In a robot's wrist a bought gearbox first lines itself up on its output shaft. A gap then remains between its flange and the iron wall behind it, anywhere from 0.6 to 1.2 mm. Design what fills that gap, 300 sets a year, one piece in each robot.

Take the flange's centre as zero. The gearbox passes through a 127 mm hole in the wall, where it may sit 0.5 mm off centre. The wall's machined seat is 168 mm across. Four M8 screws on a 148 mm circle, at 45° to the upright, clamp the joint. Cables run past on the left, more than 55 mm from the centre and up to 40 mm above and below it; keep that way open.

The gearbox reacts with up to 600 N m, which tries to tip its flange. The place is dry. Fitters measure the gap, then choose.

The piece only has to fill a measured gap and carry pressure under four screws. I cut it from brass sheet, which comes in thin, even gauges and does not rust between the faces. It is kept in thicknesses from 0.61 to 1.21 mm; the middle one, 0.91, is the nominal.

It is a ring, 160 mm outside and 127 inside, so it stays on the machined seat and the gearbox keeps its freedom to shift. Four 9 mm holes take the screws. The tipping moment puts about 2.9 kN on each, and the ring supports the flange all round them.

On the left an 84 mm wide piece is left out for the cables. The edge of that opening stays almost 6 mm from the nearest screw holes, so all four keep a full seat. Laser cutting lets one drawing serve every thickness.

CAD program (build123d, mm):

```python
"""Gearbox shim. Open on the left, where the cables pass: left is -Y here, and +X points down."""

from build123d import *

GEARBOX_D = 126
GEARBOX_BOLT_CIRCLE = 148
GEARBOX_FLOAT, GEARBOX_SHIM = 1, 0.91  # the gearbox finds its place on the pinion's shaft, and is then shimmed and screwed down

with BuildPart() as part:
    with BuildSketch():
        Circle(80)
        Circle((GEARBOX_D + GEARBOX_FLOAT) / 2, mode=Mode.SUBTRACT)
        with Locations((0, -70)):
            Rectangle(84, 60, mode=Mode.SUBTRACT)
        with PolarLocations(GEARBOX_BOLT_CIRCLE / 2, 4, 45):
            Circle(4.5, mode=Mode.SUBTRACT)
    extrude(amount=GEARBOX_SHIM)

result = part.part
```
